A 77 kg outdoor patrol robot needs the floor and side walls of its body, 150 a year. Datum: the floor's top face, midway between the axles, x forward. Each wall has wheel stations at x = ±275, 50.5 up: a 44 mm spigot, M5 screws at ±27.5, ±15 from its centre and M4 at ±37.5, 0. A shelf 295 mm wide is held by M5 screws 118 up, at x = −310, −240, −90, 137, 240 and 310. The floor takes M4 studs at x = ±97.5, y = −35 and at x = ±30, y = 83 and 137, and 12 mm drain valves at x = ±318, y = 0. The rear plate stands upright at x = −338. The front plate starts at x = 334 and leans forward 25°. A cover plate lies 212 up. Above each wheel station two damper lugs are welded to the wall's outside, 9.8 to either side of the station's middle and from 163 to 208 up. Each drive reacts with 34 N m on its M5 screws. Expect rain and grit.

Floor and walls are one 2 mm sheet of S355, laser-cut and folded up twice. The long lower corners then have no seam to leak, and welding is left to the end and cover plates and the damper lugs.

The walls stand 296 mm apart inside, which gives the shelf 0.5 mm a side. Their front edges follow the 25° plate.

All holes are cut in the flat, so both wheel stations on a wall keep their distance. The 44.3 mm bores leave 0.15 mm round the spigots. Screw holes are 5.5 mm for M5 and 4.5 mm for M4.

If the four M5 screws, 31 mm from the centre, took the drive's 34 N m in bearing alone, each would press with 34 / (4 × 0.031) = 270 N. On 5 × 2 mm that is 27 MPa, far below the steel's 355. The floor has 4 mm holes for its six studs, and a drain near each end, so water leaves with the nose up or down.

The model, in FreeCAD:

```python
"""Hull tub. Heights count from the ground here, so the floor's top face lies at z = 152."""

import FreeCAD as App
import Part
from FreeCAD import Vector
from math import radians, sin, tan

WHEELBASE = 550
TYRE_D = 310
AXLE_Z = TYRE_D / 2
ARM_L = 95
ARM_DROOP = 30
ARM_DROP = ARM_L * sin(radians(ARM_DROOP))
DRIVE_Z = AXLE_Z + ARM_DROP
BRACKET_SCREWS, MOUNT_SCREWS = [(x, y) for x in (-27.5, 27.5) for y in (-15, 15)], [(-37.5, 0), (37.5, 0)]  # in blind holes of the motor mount
NOSE_D = 44
HULL_T, HULL_W, HULL_Z, HULL_TOP = 2, 300, 150, 364
HULL_REAR, HULL_FRONT, HULL_RAKE = -340, 334, 25
HULL_Y, FLOOR_Z = HULL_W / 2 - HULL_T, HULL_Z + HULL_T
DRAINS, DRAIN_D = [(-318, 0), (318, 0)], 12  # one-way valves at both ends of the floor
SHELF_SCREWS = [(x, 270) for x in (-310, -240, -90, 137, 240, 310)]  # a pair ties the wall above each suspension bracket
TANK = (170, 210, 76)
TANK_Y = -35
PUMP_Y, PUMP_STUDS = 110, [(x, y) for x in (-30, 30) for y in (-27, 27)]
CLEAR = {3: 3.4, 4: 4.5, 5: 5.5, 6: 6.6, 8: 9}
Y = Vector(0, 1, 0)

BEND_R = HULL_T  # inside radius
BEND_Y, BEND_Z = HULL_Y - BEND_R, FLOOR_Z + BEND_R  # centre line of the bends
REAR_X = HULL_REAR + HULL_T


def raked(z):
    """The inner face of the hull's front at that height."""
    return HULL_FRONT + (z - FLOOR_Z) * tan(radians(HULL_RAKE))


def bend(side, radius):
    """Quarter circle between the floor and the wall on that side."""
    d = radius * sin(radians(45))
    return Part.Arc(
        Vector(REAR_X, side * (BEND_Y + radius), BEND_Z),
        Vector(REAR_X, side * (BEND_Y + d), BEND_Z - d),
        Vector(REAR_X, side * BEND_Y, BEND_Z - radius),
    ).toShape()


def line(y0, z0, y1, z1):
    return Part.LineSegment(Vector(REAR_X, y0, z0), Vector(REAR_X, y1, z1)).toShape()


STRAP_X = TANK[0] / 2 + 0.5
STRAP_STUDS = [(s * (STRAP_X + 12), 0) for s in (1, -1)]
FLOOR_STUDS = [*[(x, TANK_Y + y) for x, y in STRAP_STUDS], *[(x, PUMP_Y + y) for x, y in PUMP_STUDS]]

# Floor with its two bends
section = Part.Wire([
    bend(-1, BEND_R + HULL_T),
    line(-BEND_Y, HULL_Z, BEND_Y, HULL_Z),
    bend(1, BEND_R + HULL_T),
    line(HULL_W / 2, BEND_Z, HULL_Y, BEND_Z),
    bend(1, BEND_R),
    line(BEND_Y, FLOOR_Z, -BEND_Y, FLOOR_Z),
    bend(-1, BEND_R),
    line(-HULL_Y, BEND_Z, -HULL_W / 2, BEND_Z),
])
floor = Part.Face(section).extrude(Vector(HULL_FRONT - REAR_X, 0, 0))

# Walls above the bends
HULL_LINE = [(REAR_X, BEND_Z), (raked(BEND_Z), BEND_Z), (raked(HULL_TOP), HULL_TOP), (REAR_X, HULL_TOP)]
outline = Part.makePolygon([Vector(x, HULL_Y, z) for x, z in HULL_LINE + HULL_LINE[:1]])
wall = Part.Face(outline).extrude(Y * HULL_T)
tub = floor.multiFuse([wall, wall.mirror(Vector(0, 0, 0), Y)]).removeSplitter()

# Holes through both walls: (x, z, radius)
wall_holes = [(x, z, CLEAR[5] / 2) for x, z in SHELF_SCREWS]
for drive_x in (WHEELBASE / 2, -WHEELBASE / 2):
    wall_holes.append((drive_x, DRIVE_Z, NOSE_D / 2 + 0.15))
    wall_holes += [(drive_x + x, DRIVE_Z + z, CLEAR[5] / 2) for x, z in BRACKET_SCREWS]
    wall_holes += [(drive_x + x, DRIVE_Z + z, CLEAR[4] / 2) for x, z in MOUNT_SCREWS]

# Holes through the floor: (x, y, radius)
floor_holes = [(x, y, 2) for x, y in FLOOR_STUDS] + [(x, y, DRAIN_D / 2) for x, y in DRAINS]

holes = [Part.makeCylinder(r, 2 * HULL_W, Vector(x, -HULL_W, z), Y) for x, z, r in wall_holes]
holes += [Part.makeCylinder(r, 3 * HULL_T, Vector(x, y, HULL_Z - HULL_T)) for x, y, r in floor_holes]

result = tub.cut(holes)
Part.show(result)
```
